- Carries two motor controllers inside the tail of a small race car, and braces the aluminium walls that hold the drive motors.
- Datum: top of the floor plate, under the middle of the rear axle; x left, y rearward, z up, in mm.
- Walls: inner faces at x = ±38.5, with 3.8 holes at y = -40 and 30, z = 20.5. A knock on a wheel pushes a wall in or out with about 80 N.
- Floor plate: 3.8 holes at (0, -39) and (0, 20).
- Standoffs, 5.4 across corners, at (0, 30) and (±30, 30).
- Controllers: 20 x 42 x 1.6, centred at (±11.5, -10), with 2.3 holes at (7, 18) and (-7, -18) from their centres. Solder points underneath need air.
- Three 1.6 motor leads per controller plug in from the rear, 3 apart, 2 to the right of its centre and 1.4 above its top. A pull must not reach the plugs.
- Walls, motors and tray are wired on the bench and fitted together. 20 a year.

Bracing comes first. Two bars, 8 mm wide and 6 high, run from wall to wall, one in front and one behind. At their ends stand four ears, 5 mm thick, with M3 inserts at the wall holes. An 80 N pull is shared by two ears. In the front one, 40 N makes 40 x 14.5 / 33.3 = 17.4 MPa at the bar, to be tested.

Between them lies a floor only 2 mm thick. The controllers rest on posts 6 mm high, which leaves 4 mm of air under the solder points. Two more bosses take inserts for the screws from below.

The rear bar ends at y = 26, just in front of the middle standoff. The rear ears run on to 34, but lie outside the side standoffs with 0.8 mm to spare.

Behind each controller stands a comb with three slots of 1.3 mm, meant to take a pull before the plugs do. The leads are pressed in from above and squeezed by 1.6 - 1.3 = 0.3 mm. Slots of 1.6 mm, as wide as the leads, wouldn't grip them, and a pull would reach the plugs. The hold of the narrower slots is to be tested with a pull on the leads.

PETG, printed flat, puts the layers along the bars. The ears stand upright, so there the 17.4 MPa pulls the layers apart, which is the weak way of a print. The test must be made on ears printed like this.

CAD program (CadQuery, mm):

```python
"""Controller tray. It carries both motor controllers and ties the walls of the rear deck together: deck, motors and tray are wired on the bench and fitted as one unit."""

import cadquery as cq

SHEET = 1.5
GROUND_CLEARANCE = 12
LOWER_TOP = GROUND_CLEARANCE + SHEET
REAR_X = 40
SIDE_SCREW_Z = 34


def both(points):
    """The points of the left side and their twins on the right."""
    return [(s * p[0], *p[1:]) for p in points for s in ((1, -1) if p[0] else (1,))]


SIDE_SCREW_Y = (-40, 30)
INSERT_D = 4
TRAY_T, TRAY_X, TRAY_Y, TRAY_EAR, TRAY_SCREWS = 2, 24, (-44, 26), 5, [(0, -39), (0, 20)]
ESC_AT = both([(11.5, -10)])
ESC_Z = LOWER_TOP + 6
ESC_HOLES = [(7, 18), (-7, -18)]
PHASE_D, PHASE_PITCH, PHASE_X, BULLET_D, COMB_Y = 1.6, 3, -2, 2.8, (22, TRAY_Y[1])  # the motor leads' plugs, and the comb behind them
COMB_SLOT = 1.3  # narrower than a lead, to grip it
PCB = 1.6


def span(x, y, z):
    """A block between the two limits of x, y and z."""
    return cq.Workplane(origin=(x[0], y[0], z[0])).box(x[1] - x[0], y[1] - y[0], z[1] - z[0], centered=False)


def rounds(places, d, height):
    """Upright cylinders from the tray's underside up to a height."""
    return cq.Workplane().pushPoints(places).circle(d / 2).extrude(height)


ESC_SCREWS = [(a + x, b + y) for a, b in ESC_AT for x, y in ESC_HOLES]

wall, ear_z, boss = REAR_X - SHEET, SIDE_SCREW_Z - LOWER_TOP, ESC_Z - LOWER_TOP
ears = ((TRAY_Y[0], SIDE_SCREW_Y[0] + 4), (TRAY_Y[1] - 8, SIDE_SCREW_Y[1] + 4))

part = span((-TRAY_X, TRAY_X), TRAY_Y, (0, TRAY_T))
for y in (ears[0], (ears[1][0], TRAY_Y[1])):
    part = part.union(span((-wall, wall), y, (0, boss)))

profile = [(wall - TRAY_EAR, 0), (wall, 0), (wall, ear_z + 3.5), (wall - 1, ear_z + 5), (wall - TRAY_EAR, ear_z + 5)]
for front, back in ears:
    ear = cq.Workplane("XZ", origin=(0, front, 0)).polyline(profile).close().extrude(front - back)
    part = part.union(ear).union(ear.mirror("YZ"))
part = part.cut(
    cq.Workplane("YZ")
    .pushPoints([(y, ear_z) for y in SIDE_SCREW_Y])
    .circle(INSERT_D / 2)
    .extrude(wall, both=True)
)

lead = boss + PCB + BULLET_D / 2
for x, _ in ESC_AT:  # the leads are pressed into a comb, whose narrower slots grip them
    comb = span((x + PHASE_X - 2 * PHASE_PITCH, x + PHASE_X + 2 * PHASE_PITCH), COMB_Y, (0, lead + 2))
    slots = (
        cq.Workplane(origin=(x + PHASE_X, sum(COMB_Y) / 2, lead - PHASE_D / 2))
        .rarray(PHASE_PITCH, 1, 3, 1)
        .rect(COMB_SLOT, COMB_Y[1] - COMB_Y[0])
        .extrude(4)
    )
    part = part.union(comb).cut(slots)

part = part.union(rounds(ESC_SCREWS, 5.5, boss)).cut(rounds(ESC_SCREWS, 1.75, boss))
part = part.union(rounds(TRAY_SCREWS, 9, boss)).cut(rounds(TRAY_SCREWS, INSERT_D, boss))

result = part
```
